Current must pass from the hot end of a resistor stack to a cable terminal below it, with little heat following.

Origin: terminal stud axis at this part's seat. x points right, y up, z forward along the stud.

- Terminal: M10 stud; a cable lug is clamped on top.
- Stack end: clamped between a grid and an insulator, at x 65.6 to 67.6. The rod axis runs along x at y 153, z 2.6, with a 17 mm sleeve. The stack's length may vary by 2 mm either way.
- Grids fill the space above y 62, behind z 22.6, left of x 65.6.
- An earthed shield at y 46 to 48 is open within x ±27, from z 26.6 forward. Keep 10 mm from it.
- Front panel at z 72.
- 37 A rms; the stack end is at about 450 °C, the terminal below 75 °C.
- 1,000 a year.

One strip without a joint avoids a bolted contact in the hot zone. I choose 304 stainless, 30 x 2 mm, because it conducts heat poorly. Over some 295 mm and 400 K it passes about 16 x 60/10⁶ x 400/0.295 = 1.3 W; copper would pass over 30 W. The price is some 5 W of its own electrical heat. The current density is 37/60 = 0.6 A/mm².

From the foot, the strip steps forward 38.6 mm, so it rises 16 mm in front of the grids and 12 mm clear of the shield. At the top it turns right, then folds back to an eye with an 18 mm hole, square to the rod.

The foot's slot is 14 x 11 mm, with its length along x. An M10 stud can sit 2 mm either way, which takes up the stack's variation.

It is laser-cut, folded with inside radii of one thickness, and nickel-plated for its contacts.

CAD program (FreeCAD, mm):

```python
"""Right link bar. One strip from end grid to terminal, with no bolted joint in the heat; stainless, so little heat reaches the cable."""

import FreeCAD as App
import Part
from FreeCAD import Vector

NUT_H = {3: 2.4, 8: 6.8, 10: 8.4, 12: 10.8}
WASHER_T = {3: 0.5, 6: 1.6, 8: 1.6, 10: 2, 12: 2.5}
CLEAR = {3: 3.4, 6: 6.6, 8: 9, 10: 11, 12: 13}
CLIP = 5
GRIDS, GRID_PITCH = 20, 19.5
GRID_T = 0.7
GRID_HOLE = 18
GRID_X = [(i - (GRIDS - 1) / 2) * GRID_PITCH for i in range(GRIDS)]
ROD_H = 290
ROD_D = 170
MICA_T = 1
LINK_W, LINK_T, LINK_REACH = 30, 2, 38
INSULATOR_X = GRID_X[-1] + GRID_T / 2 + LINK_T
RAIL_D = -136
TERMINAL_X, TERMINAL_H = 120, 137  # a lug 36 long stays 10 from the housing, however it is turned
BUSH_L = 18
LINK_SEAT = BUSH_L + MICA_T + WASHER_T[10] + NUT_H[10] + WASHER_T[10]
LINK_KNEE, LINK_SLOT = 28, 14  # the slot takes up the scatter of the stack's length
LINK_L, LINK_ARM = ROD_H - TERMINAL_H, INSULATOR_X - TERMINAL_X
LINK_STEP = ROD_D + LINK_REACH - LINK_T + RAIL_D - LINK_SEAT
X = Vector(1, 0, 0)


def edges_at(shape, *centres):
    """The edges of a shape that have their middles at the given points."""
    return [e for e in shape.Edges if any(e.CenterOfMass.isEqual(c, 1e-4) for c in centres)]


def flange(length, leg, t):
    """A bend and its straight leg, rising from a sheet's edge on the x axis."""
    half = length / 2
    end = Part.Face(Part.makePolygon([
        Vector(-half, 0, 0), Vector(half, 0, 0), Vector(half, 0, t), Vector(-half, 0, t), Vector(-half, 0, 0)]))
    bend = end.revolve(Vector(0, 0, 2 * t), X, 90)
    return bend.fuse(Part.makeBox(length, t, leg, Vector(-half, t, 2 * t))).removeSplitter()


def elbow(start, rise, reach):
    """A link bar's outline: up the y axis from start, then along x at the height rise."""
    half = LINK_W / 2
    points = [(-half, start), (half, start), (half, rise - half), (reach, rise - half), (reach, rise + half),
              (-half, rise + half), (-half, start)]
    return Part.Face(Part.makePolygon([Vector(x, y, 0) for x, y in points]))


half, neck, fold = LINK_W / 2, 2 * LINK_KNEE, LINK_ARM - 2 * LINK_T
front, back, top = LINK_KNEE - LINK_T / 2, LINK_KNEE + LINK_T / 2, LINK_STEP + LINK_T

# stepped foot
points = [(-half, 0), (back, 0), (back, LINK_STEP), (neck, LINK_STEP), (neck, top), (front, top), (front, LINK_T),
          (-half, LINK_T), (-half, 0)]
foot = Part.Face(Part.makePolygon([Vector(-half, y, z) for y, z in points])).extrude(X * LINK_W)
foot = foot.makeFillet(2 * LINK_T, edges_at(foot, Vector(0, back, 0), Vector(0, front, top)))
foot = foot.makeFillet(LINK_T, edges_at(foot, Vector(0, front, LINK_T), Vector(0, back, LINK_STEP)))
foot = foot.makeChamfer(CLIP, edges_at(foot, Vector(-half, -half, LINK_T / 2), Vector(half, -half, LINK_T / 2)))

# slot
r = CLEAR[10] / 2
c = LINK_SLOT / 2 - r
slot = Part.Wire([
    Part.makeLine(Vector(-c, -r, 0), Vector(c, -r, 0)),
    Part.Arc(Vector(c, -r, 0), Vector(c + r, 0, 0), Vector(c, r, 0)).toShape(),
    Part.makeLine(Vector(c, r, 0), Vector(-c, r, 0)),
    Part.Arc(Vector(-c, r, 0), Vector(-c - r, 0, 0), Vector(-c, -r, 0)).toShape()])
foot = foot.cut(Part.Face(slot).extrude(Vector(0, 0, LINK_T)))

strip = elbow(neck, LINK_L, fold).extrude(Vector(0, 0, LINK_T))
strip = strip.makeFillet(CLIP, edges_at(
    strip, Vector(half, LINK_L - half, LINK_T / 2), Vector(-half, LINK_L + half, LINK_T / 2)))
strip = strip.translated(Vector(0, 0, LINK_STEP))

turn = App.Rotation(Vector(0, 1, 0), 180) * App.Rotation(Vector(0, 0, 1), 90)
leg = flange(LINK_W, LINK_REACH - 2 * LINK_T, LINK_T)
leg = leg.transformed(App.Placement(Vector(fold, LINK_L, top), turn).toMatrix())

# eye
centre = Vector(LINK_ARM - LINK_T, LINK_L, top - LINK_REACH)
side = Vector(0, half, 0)
rim = Part.Arc(centre - side, centre - Vector(0, 0, half), centre + side).toShape()
eye = Part.Face(Part.Wire([rim, Part.makeLine(centre + side, centre - side)])).extrude(X * LINK_T)

link = foot.multiFuse([strip, leg, eye]).removeSplitter()
link = link.cut(Part.makeCylinder(GRID_HOLE / 2, LINK_T, centre, X))

result = link
Part.show(result)
```
